A robot's shoulder and elbow joints need a link between them that also carries the cables inside. Measured along the link from the shoulder port's end face, the elbow port's face lies at 481 mm. The shoulder port is bored Ø148, 16 mm deep, with twelve radial M5 screws 9 mm inside its face and a 5 mm dowel 13 mm inside at +30°. The elbow port is bored Ø108, 14 mm deep, with twelve M4 screws 8 mm inside and a 4 mm dowel 11 mm inside at −30°. Both screw circles start at 15°, and the ports are Ø159.4 and Ø117.4 outside. Peak loads, when a joint's brake slips, are 540 N m in bending at the shoulder and 540 N m in twist. The seams must be splash-proof, the link should be light and stiff, and 500 are needed a year.

This is a hollow link, 510 mm long over its two spigots. Sand casting in A356-T6 makes tube, flanges and spigots in one piece, and the core is held at both open ends.

The tube tapers from Ø128 to Ø104, as the bending falls toward the elbow. Its wall is 5 mm, which sand fills over this length. Stress is low: 540,000 / 57,200 = 9 MPa in bending at the root and 7 MPa in shear at the slim end. So the large diameter serves stiffness, not strength.

The spigots are milled 0.06 mm under their bores. Their walls thicken to 8 and 6.5 mm, to give the radial screws thread. Each has a notch for its port's dowel, so the link goes in one way only. A 2 mm groove close behind each flange takes an O-ring of 1.5 mm cord, squeezed to 1.15. The flanges match the ports' outside diameters.

The model, in build123d:

```python
"""Upper arm."""

import math
from dataclasses import dataclass
from functools import cache
from typing import NamedTuple
from build123d import *

UPPER_ARM = 704
SLIP = 0.04  # off a pilot's diameter
SPIGOT_PLAY = 0.06  # of a spigot or an output bearing in its bore
LEAD = 0.5  # lead-in chamfer
CLEARANCE = {2.5: 2.9, 3: 3.4, 4: 4.5, 5: 5.5, 6: 6.6, 8: 9}


class Bolts(NamedTuple):
    """A circle of screws."""

    count: int
    circle: float
    d: float
    length: float
    start: float = 0

    @property
    def spots(self):
        return [polar(self.circle / 2, self.start + 360 * k / self.count) for k in range(self.count)]


class Ball(NamedTuple):
    """A thin sealed ball bearing."""

    name: str
    bore: float
    outside: float
    width: float
    grams: float


def polar(r, angle):
    return r * math.cos(math.radians(angle)), r * math.sin(math.radians(angle))


def both_sides(*spots):
    return tuple((x, side * y) for x, y in spots for side in (1, -1))


B6703 = Ball("6703", 17, 23, 4, 4)
B6705 = Ball("6705", 25, 32, 4, 7)
B6707, B6710 = Ball("6707", 35, 44, 5, 15), Ball("6710", 50, 62, 6, 34)
SEAM_GAP = 1
SPIGOT_GROOVE = 1.5, 2, 1.15  # from the flange, width, and what the cord is squeezed to
KEY_DEPTH = 3  # of a seam's dowel, from the port's floor and into the spigot
DOWEL_REACH = 4  # into the piece that it clocks
LAND = 2.5  # from a port's end to its band
GROOVE_DEPTH = 1
PILOT = 2.5
CUP_RECESS = 1
PLATE_THICKNESS = 7
PLATE_BOSS = 1.5  # toward the rotor, round the rear bearing
RING_GAP = 0.4  # between brake, motor encoder ring and output encoder ring
RING_HUB = 3.5  # takes a set screw
RING_TRACK = 1.2
ENCODER_GAP = 0.8
READER_STEP = 6, 3.8  # in the cap: width and height
CAP_PILOT = 1.5
CAP_WEB = 2.5
BOARD_THICKNESS = 1.6
BOARD_LIFT = 3.8
BUSH_LENGTH = 4


@dataclass(frozen=True)
class Size:
    name: str
    radius: float
    wall: float
    spigot: float  # also the output bearing's outside
    spigot_length: float
    band: float
    seam: Bolts  # radial
    key: float  # length of the seam's dowel
    rim: float
    web: float
    hub: float
    spoke: float
    window_corner: float
    pocket: tuple  # for the gauges in each spoke: diameter, and thickness of its floor
    pilot: float
    hub_bolts: Bolts
    bearing_width: float
    raceway: float
    bearing_bolts: Bolts
    flange: float
    collar: float
    gear: int
    ratio: int
    gear_pitch: float
    gear_ring: float
    gear_width: float
    gear_bolts: Bolts
    cup_length: float
    cup_boss: float
    boss_thickness: float
    cup_bolts: Bolts
    cup_pins: Bolts
    cam_bolts: Bolts
    cam_web: float
    carrier: float
    carrier_wall: float
    stator: float
    stator_bore: float
    stack: float
    end_turn: float
    rotor_bore: float
    press: float  # onto the ground seats in the rotor and in the torque sensor
    flats: float  # in the brake disc's hub
    front: Ball
    rear: Ball
    tail: Ball  # carries the hollow shaft beside the encoder
    tube: float
    tube_bore: float
    ring_flat: float  # from the axis, on the hollow shaft; it leaves a shoulder of 0.6 or more
    cable_bore: float  # in the cap
    shaft_bore: float
    lip_seal: tuple
    plate_bolts: Bolts
    brake: float
    brake_length: float
    post_radius: float
    leg: float
    cap_screw: float
    board: float
    board_edge: float  # toward the port
    wire: float
    lead: float
    leads: int  # of the motor
    lead_radius: float
    ratings: dict

    def __hash__(self):
        return hash(self.name)

    cup_start = property(lambda j: j.bearing_width - CUP_RECESS)
    cup_end = property(lambda j: j.cup_start + j.cup_length)
    ring_start = property(lambda j: j.cup_end - j.gear_width)
    shaft_start = property(lambda j: j.cup_end - 1)
    stack_start = property(lambda j: j.cup_end + j.carrier_wall + 1 + j.end_turn)
    plate_start = property(lambda j: j.stack_start + j.stack + j.end_turn + 1)
    plate_end = property(lambda j: j.plate_start + PLATE_THICKNESS)
    brake_end = property(lambda j: j.plate_end + j.brake_length)
    bearing_start = property(lambda j: j.plate_start - PLATE_BOSS)
    cap_start = property(lambda j: j.plate_end - CAP_PILOT)
    motor_ring_start = property(lambda j: j.brake_end + RING_GAP)
    shaft_end = property(lambda j: j.motor_ring_start + RING_HUB)
    output_ring_start = property(lambda j: j.shaft_end + RING_GAP)
    reader_start = property(lambda j: j.output_ring_start + RING_TRACK + ENCODER_GAP)
    reader_end = property(lambda j: j.reader_start + BOARD_THICKNESS)
    web_start = property(lambda j: j.reader_end + READER_STEP[1])
    web_end = property(lambda j: j.web_start + CAP_WEB)
    board_start = property(lambda j: j.web_end + BOARD_LIFT)
    bush_start = property(lambda j: j.web_start + j.tail.width + 0.5 + BUSH_LENGTH)
    seat_depth = property(lambda j: j.bearing_width + j.flange)
    register = property(lambda j: j.raceway + 7)
    collar_bore = property(lambda j: j.carrier + 2)
    groove_radius = property(lambda j: j.radius - GROOVE_DEPTH)
    seam_depth = property(lambda j: LAND + j.band / 2)
    brake_bolts = property(lambda j: Bolts(3, j.brake - 8, 3, 10))
    board_end = property(lambda j: j.board_start + BOARD_THICKNESS)
    lead_hole = property(lambda j: round(j.lead + 1, 1))
    cup_screw_seat = property(lambda j: PILOT + 0.5 + j.cup_bolts.d)  # its head stays clear of the torque sensor
    clamp = property(lambda j: j.cup_screw_seat + j.cup_bolts.length - j.cup_start - j.boss_thickness)
    dowel = property(lambda j: j.seam.d)
    hub_dowel_length = property(lambda j: j.web + SEAM_GAP + DOWEL_REACH)
    case_dowel_length = property(lambda j: 2 * j.dowel + 6)
    gear_dowel_length = property(lambda j: 4 * j.gear_bolts.d + 4)
    window = property(lambda j: j.spigot / 2 - j.rim - 0.5)  # outer radius of the torque sensor's windows
    cap_bore = property(lambda j: j.brake + 1)
    cap = property(lambda j: 2 * j.post_radius + 8)


LARGE = Size(
    "Large", radius=80, wall=8, spigot=148, spigot_length=16, band=13, seam=Bolts(12, 0, 5, 12, 15), key=8,
    rim=8, web=15, hub=96, spoke=18, window_corner=4.5, pocket=(9, 2), pilot=60, hub_bolts=Bolts(12, 80, 6, 25, 15),
    bearing_width=20, raceway=110, bearing_bolts=Bolts(12, 136, 5, 30, 15), flange=5, collar=12,
    gear=32, ratio=120, gear_pitch=81, gear_ring=110, gear_width=14, gear_bolts=Bolts(16, 100, 5, 30),
    cup_length=30, cup_boss=54, boss_thickness=4, cup_bolts=Bolts(8, 40, 8, 20), cup_pins=Bolts(2, 46, 4, 16, 22.5), cam_bolts=Bolts(6, 41, 4, 12), cam_web=6,
    carrier=120, carrier_wall=9, stator=108, stator_bore=68, stack=25, end_turn=5, rotor_bore=44, press=0.06, flats=32, front=B6710, rear=B6707, tail=B6705,
    tube=25, tube_bore=21, ring_flat=11.7, cable_bore=21, shaft_bore=27, lip_seal=(32, 4), plate_bolts=Bolts(6, 114, 3, 10, 30),
    brake=76, brake_length=16, post_radius=42.5, leg=24, cap_screw=35, board=92, board_edge=42, wire=3, lead=2, leads=6, lead_radius=42.5,
    ratings=dict(rated=281, peak=459, speed=150, motor=3.9, brake=4.5,
                 grams=dict(outer=1000, inner=1020, ring=410, cup=138, cam=340, stator=880, rotor=300, brake=420, disc=45)))
MEDIUM = Size(
    "Medium", radius=59, wall=5, spigot=108, spigot_length=14, band=11, seam=Bolts(12, 0, 4, 10, 15), key=8,
    rim=6.5, web=13, hub=72, spoke=12, window_corner=4.5, pocket=(6, 2), pilot=44, hub_bolts=Bolts(12, 58, 5, 20, 15),
    bearing_width=16, raceway=80, bearing_bolts=Bolts(12, 99, 4, 25, 15), flange=4, collar=10,
    gear=25, ratio=100, gear_pitch=63, gear_ring=85, gear_width=10, gear_bolts=Bolts(16, 75, 4, 25),
    cup_length=26, cup_boss=40, boss_thickness=3, cup_bolts=Bolts(8, 30, 6, 16), cup_pins=Bolts(2, 34, 3, 14, 22.5), cam_bolts=Bolts(4, 29.5, 3, 10), cam_web=5,
    carrier=90, carrier_wall=8, stator=80, stator_bore=53, stack=25, end_turn=4, rotor_bore=32, press=0.05, flats=22.5, front=B6707, rear=B6705, tail=B6703,
    tube=18, tube_bore=15, ring_flat=8.4, cable_bore=15, shaft_bore=20, lip_seal=(24, 3), plate_bolts=Bolts(6, 85, 2.5, 8, 30),
    brake=60, brake_length=14, post_radius=34.5, leg=20, cap_screw=30, board=76, board_edge=34, wire=2.4, lead=2, leads=3, lead_radius=34,
    ratings=dict(rated=130, peak=204, speed=150, motor=1.7, brake=2,
                 grams=dict(outer=440, inner=430, ring=180, cup=65, cam=170, stator=430, rotor=200, brake=230, disc=22)))
PORT_STEP = 0.3  # the port is so much slimmer than the barrel that it blends into


class Cover(NamedTuple):
    name: str
    size: Size
    wall: float
    sink: float  # of the dome's centre under the seam
    end: float  # where the seam meets the port's collar
    slant: float
    corner: float  # radius between seam and collar, round which the arm's load flows
    spots: tuple
    screw: float
    taper: float = 0
    root: float = 0  # radius where a long rib, its boss and the dome meet
    mouth: float = 0  # radius that blunts the edge where a well leaves the dome at a flat angle

    screw_length = property(lambda c: 2 * c.screw + 2)
    thread_depth = property(lambda c: 2.5 * c.screw - 2)
    lug = property(lambda c: c.thread_depth + c.screw + 1)
    stop = property(lambda c: CLEARANCE[c.screw] + 2.5)
    tangent = property(lambda c: c.corner * tan((90 - c.slant) / 2))  # what the corner takes of the seam, and of the collar


class Elbow(NamedTuple):
    name: str
    cover: Cover
    nose: float
    port: float
    pad: float = 0  # what the wall gains on the inside, behind the cover's corners

    size = property(lambda e: e.cover.size)


LIP = 2  # of the arms' end flanges
UPPER_ARM_RADII = 64, 52
UPPER_ARM_WALL = 5
PAD = 3
LARGE_COVER = Cover("Large", LARGE, 3, 5.5, 60, 8, 10, both_sides(polar(72, 152), polar(72, 100), polar(72, 48)), 4, root=1, mouth=0.3)
MEDIUM_COVER = Cover("Medium", MEDIUM, 2.5, 4, 46, 8, 10, both_sides(polar(51, 135), (34, 45)), 3)
LARGE_HOUSING = Elbow("Large housing", LARGE_COVER, nose=92, port=131)
ELBOW_HOUSING = Elbow("Elbow housing", MEDIUM_COVER, nose=93, port=92, pad=PAD)
UPPER_ARM_TUBE = UPPER_ARM - LARGE_HOUSING.port - ELBOW_HOUSING.port


def tan(angle):
    return math.tan(math.radians(angle))


def chamfered(corners):
    """The points of an outline whose corners (r, z, c) are cut off by c."""
    points = []
    for k, (r, z, *cut) in enumerate(corners):
        for other in (corners[k - 1], corners[(k + 1) % len(corners)]) if cut else ():
            share = cut[0] / math.dist((r, z), other[:2])
            points.append((r + (other[0] - r) * share, z + (other[1] - z) * share))
        points += [] if cut else [(r, z)]
    return points


def half_section(corners, plane=Plane.XZ):
    """The sketch that is revolved about z."""
    with BuildSketch(plane) as sketch:
        with BuildLine():
            Polyline(chamfered(corners), close=True)
        make_face()
    return sketch.sketch


def ring_section(inside, outside, start, end, edge=0):
    cut = (edge,) if edge else ()
    return half_section([(inside / 2, start, *cut), (outside / 2, start, *cut), (outside / 2, end, *cut), (inside / 2, end, *cut)])


def seam_places(j, radius):
    """The radial screws of a seam, in a frame on the port's end face whose z points out of the port."""
    return [Rot(0, 0, j.seam.start + 360 * k / j.seam.count) * Pos(radius, 0, -j.seam_depth) * Rot(0, 90, 0) for k in range(j.seam.count)]


def key_angle(j):
    return 360 / j.seam.count


def key_notch(j):
    """Width and floor of the notch in a spigot that takes the dowel."""
    return j.dowel + SLIP, KEY_DEPTH + j.dowel / 2 + 0.5 - j.spigot_length


def spigot_notch(j, frame):
    width, floor = key_notch(j)
    return frame * Rot(0, 0, key_angle(j)) * Solid.make_box(j.rim + 3, width, j.spigot_length + floor, Plane((j.spigot / 2 - j.rim - 2, -width / 2, -j.spigot_length)))


def spigot_groove(j, frame):
    start, width, squeezed = SPIGOT_GROOVE
    return frame * Solid.revolve(ring_section(j.spigot - 2 * squeezed, j.spigot + 1, -start - width, -start).face(), 360, Axis.Z)


def spigot_threads(j, frame):
    return [frame * at * Solid.make_cylinder(j.seam.d / 2, j.rim + 3, Plane((0, 0, 1), z_dir=(0, 0, -1))) for at in seam_places(j, j.spigot / 2)]


def arm_end(j, tube, face, way, stock=0):
    """Outline from a tube's wall over its flange to the spigot's end; the flange's face lies at face and the spigot points along way."""
    flange, spigot, tip = j.radius - PORT_STEP, (j.spigot - SPIGOT_PLAY) / 2 + stock, face + way * (j.spigot_length - 0.5 + stock)
    slope = 0.3 * (flange - tube)
    corner = [(spigot, tip)] if stock else [(spigot, tip - way * LEAD), (spigot - LEAD, tip)]
    return [(tube, face - way * (LIP + slope + 3)), (tube + 2, face - way * (LIP + slope)), (flange - 1, face - way * (LIP + 1)), (flange, face - way * LIP),
            (flange, face + way * stock * 0.8), (spigot, face + way * stock), *corner, (0, tip + way * stock * 0.8)]


def arm_end_room(j, inside, face, way, stock=0):
    bore = min(j.spigot / 2 - j.rim, inside + j.rim)
    return [(inside, face - way * (LIP + 3)), (bore, face), (bore, face + way * (j.spigot_length + 2 * stock)), (0, face + way * (j.spigot_length + 2 * stock))]


def upper_arm_skin(stock=0):
    with BuildPart() as skin:
        revolve(half_section([*arm_end(LARGE, UPPER_ARM_RADII[0], 0, -1, stock)[::-1], *arm_end(MEDIUM, UPPER_ARM_RADII[1], UPPER_ARM_TUBE, 1, stock)]), Axis.Z)
    return skin.part


def upper_arm_room(stock=0):
    low, high = (r - UPPER_ARM_WALL for r in UPPER_ARM_RADII)
    with BuildPart() as room:
        revolve(half_section([*arm_end_room(LARGE, low, 0, -1, stock)[::-1], *arm_end_room(MEDIUM, high, UPPER_ARM_TUBE, 1, stock)]), Axis.Z)
    return room.part


UPPER_ARM_ENDS = (LARGE, Location()), (MEDIUM, Pos(0, 0, UPPER_ARM_TUBE) * Rot(180, 0, 0))


@cache
def make_upper_arm():
    with BuildPart() as arm:
        add(upper_arm_skin())
        add(upper_arm_room(), mode=Mode.SUBTRACT)
        for j, frame in UPPER_ARM_ENDS:
            add([*spigot_threads(j, frame), spigot_notch(j, frame), spigot_groove(j, frame)], mode=Mode.SUBTRACT)
    return arm.part


result = make_upper_arm()
```
